At the end of each arm of a toy quadcopter, two lit posts serve as feet. This part is the lower half of the structure that carries them. Datum: the rotor's upright axis and the level seam plane.
- Shell, of ABS: a round dome of 9 mm radius, with seats of 6.1 mm bore at 58.25° to either side of the arm's direction. Inside it stand a 5.3 mm boss on the axis and a 2.8 mm pin 6.7 mm outboard; between them 1.05 mm is free under the seam.
- Post axes: 42.6 mm from the rotor's axis, along those seats. The floor is 29.2 mm under the seam.
- Each post holds a light strip, 4 x 37.2 x 0.8 mm, and its window, 2.3 x 35.4 mm, both centred 7.8 mm under the seam and facing 22.5° off the arm.
- The upper half has tongues 0.6 mm deep beside each lead channel, 8 to 28 mm from the axis.
- A 0.9 mm lead runs from each strip to the dome.
- Landing: 12 N upward on one foot.
- 400,000 a year.

The landing decides the section. 12 N acts 33.6 mm outside the dome, so the root sees 403 N mm. With its upper half cemented on, the strut is a tube of 6 mm outside and 2.7 mm inside there, and carries that at 20 MPa. ABS bears it and takes solvent cement, which also holds the struts in their seats. The strut tapers to 4.5 mm at the post, where the moment has gone, and a 1 mm fillet blends the two.

It is injection moulded, parted on the seam. The two light slots face 45° apart, but their sides flare by 33°, so one straight slide draws both. Posts are 6.8 mm across with 0.9 mm walls, enough for the 4 mm strip, and end in a round foot. Ledges behind the strip keep strip and window forward. Rebates along the lead channels take the upper half's tongues. A 1 mm plate ties the struts together inside the dome and passes between boss and pin.

CAD program (build123d, mm):

```python
"""Fork bottom."""

import math
from functools import cache
from build123d import *

DRAFT = 0.7  # degrees, where a call gives no other; here each gives its own
PLAY = 0.1  # between moulded pieces that only locate each other
SEAM_Z = 29.2  # over the floor; the posts are the feet
ROTOR_X = 65.0
POST_CIRCLE, POST_ANGLE = 94.6, 22.5
POST_X = POST_CIRCLE * math.cos(math.radians(POST_ANGLE)) - ROTOR_X
POST_Y = POST_CIRCLE * math.sin(math.radians(POST_ANGLE))
STRUT_L, STRUT_ANGLE = math.hypot(POST_X, POST_Y), math.degrees(math.atan2(POST_Y, POST_X))
POST_D, POST_TOP, POST_DRAFT, FORK_WALL = 6.8, 13.5, 0.55, 0.9
STRUT_D, STRUT_END_D, STRUT_SEAT, STRUT_BLEND = 6.0, 4.5, 9.5, 1.0
STRUT_START = {1: 5.2, -1: 3.0}  # from the rotor's axis: the upper half (1) starts farther out, this half (-1) runs in to the boss
YOKE = [(4.7, 1.2), (6.6, 3.4), (5.8, 4.8), (4.0, 3.6), (2.95, 1.3)]  # ties the two struts inside the dome
YOKE_T, FORK_HEEL = 1.0, 0.7
LIP_SPAN, LIP_W, LIP_H = (8.0, 28.0), 0.55, 0.6  # tongues along each strut locate the fork's top in its bottom
LEDS, LED_PITCH, LED_Z = 16, 2.2, -7.8  # the column's middle
STRIP_L = 37.2
STRIP_BACK = -0.85
WINDOW_W = 2.3
WINDOW_L = LEDS * LED_PITCH + 0.2
SLOT_FLARE = 33


def lean(height, draft=DRAFT):
    return abs(height) * math.tan(math.radians(draft))


def prism(*rings):
    """A solid through closed rings of points, ruled from each to the next."""
    return Solid.make_loft([Wire.make_polygon(ring) for ring in rings], ruled=True)


def rib(x0, x1, y0, y1, tip, root, mode=Mode.ADD, draft=DRAFT):
    """An upright block with that plan at the height tip, which widens by its draft toward the height root."""
    (x0, x1), (y0, y1), grow = sorted((x0, x1)), sorted((y0, y1)), lean(root - tip, draft)
    frame = Plane((x0, y1 if root > tip else y0, tip), x_dir=(1, 0, 0), z_dir=(0, -1 if root > tip else 1, 0))
    add(Solid.make_wedge(x1 - x0, abs(root - tip), y1 - y0, -grow, -grow, x1 - x0 + grow, y1 - y0 + grow, frame), mode=mode)


def post_place(hand):
    """A post's axis, with x toward its window."""
    return Location((POST_X, hand * POST_Y, 0), hand * POST_ANGLE)


@cache
def guard_body(side, wall=0.0):
    """Half a strut along x with its post; with wall, the room inside."""
    length, r = (POST_TOP if side > 0 else SEAM_Z) - wall, POST_D / 2 - wall
    end = r - lean(length - r, POST_DRAFT)
    with BuildPart() as guard:
        with BuildSketch(Plane.XZ.shift_origin((STRUT_L, 0, 0))):
            with BuildLine():
                Polyline((0, side * length), (0, 0), (r, 0), (end, side * (length - end)))
                RadiusArc((end, side * (length - end)), (0, side * length), -side * end)
            make_face()
        revolve(axis=Axis((STRUT_L, 0, 0), (0, 0, 1)))
        with BuildSketch():
            start, tip = STRUT_START[side] - 0.05 * bool(wall), STRUT_END_D / 2 - wall
            root = [(start, tip)] if wall else [(STRUT_SEAT, STRUT_D / 2), (start, STRUT_D / 2)]  # the bore is straight, so the wall grows toward the dome
            Polygon((start, 0), (STRUT_L - 1, 0), (STRUT_L - 1, tip), *root, align=None)
        revolve(axis=Axis((0, 0, 0), (side, 0, 0)), revolution_arc=180)
        if not wall:
            fillet([e for e in guard.edges().filter_by(GeomType.BSPLINE) if abs(e.center().Z) > 0.3], STRUT_BLEND)
    return guard.part


def guards(side, wall=0.0):
    return [Rot(0, 0, hand * STRUT_ANGLE) * guard_body(side, wall) for hand in (1, -1)]


def slot_section(hand):
    """A window's slot from above: its sides flare, so that one straight slide draws both."""
    half = lambda u: (WINDOW_W + PLAY) / 2 + (u - 1.9) * math.tan(math.radians(SLOT_FLARE))
    return [(post_place(hand) * Pos(u, way * half(u))).position for u, way in ((1.5, -1), (POST_D / 2, -1), (POST_D / 2, 1), (1.5, 1))]


def window_slot(hand):
    return prism(*([(p.X, p.Y, LED_Z + end * (WINDOW_L / 2 + PLAY)) for p in slot_section(hand)] for end in (-1, 1)))


def fork_lips(play=0.0):
    """The top's tongues, along both sides of each strut's bore; with play, their rebates in the bottom."""
    bore, (start, end) = STRUT_END_D / 2 - FORK_WALL, LIP_SPAN
    with BuildPart() as lips:
        with Locations(Rot(0, 0, STRUT_ANGLE), Rot(0, 0, -STRUT_ANGLE)):
            for hand in (1, -1):
                rib(start - play + 0.1, end + play - 0.1, hand * (bore + 0.1 - 10 * play), hand * (bore + LIP_W + play), -LIP_H - 2 * play, 0, draft=5)
    return lips.part


side = -1

end = LED_Z + side * STRIP_L / 2
with BuildPart() as rooms:
    add(guards(side, FORK_WALL))
    with Locations(post_place(1), post_place(-1)):
        for hand in (1, -1):  # ledges behind the strip's edges, each with a ramp, keep its window in the slot
            plan = lambda u, y, z: [(-POST_D, hand * y, z), (u, hand * y, z), (u, hand * POST_D, z), (-POST_D, hand * POST_D, z)]
            face, mouth, root = STRIP_BACK - PLAY, side * STRUT_D / 2, end + side * 3
            slope = lean(root - mouth, POST_DRAFT)
            add(prism(plan(face - slope - 0.6, 1.52, mouth), plan(face - slope, 1.5, mouth + side * 1.5), plan(face, 1.5 - slope, root)), mode=Mode.SUBTRACT)
with BuildPart() as fork:
    with BuildSketch():
        Polygon(*YOKE, *[(x, -y) for x, y in YOKE[::-1]], align=None)
    extrude(amount=YOKE_T, dir=(0, 0, side))
    add(guards(side))
    add([rooms.part, window_slot(1), window_slot(-1)], mode=Mode.SUBTRACT)
    add(fork_lips() if side > 0 else fork_lips(PLAY / 2), mode=Mode.ADD if side > 0 else Mode.SUBTRACT)
    split(bisect_by=Plane.YZ.offset(FORK_HEEL))

result = fork.part
```
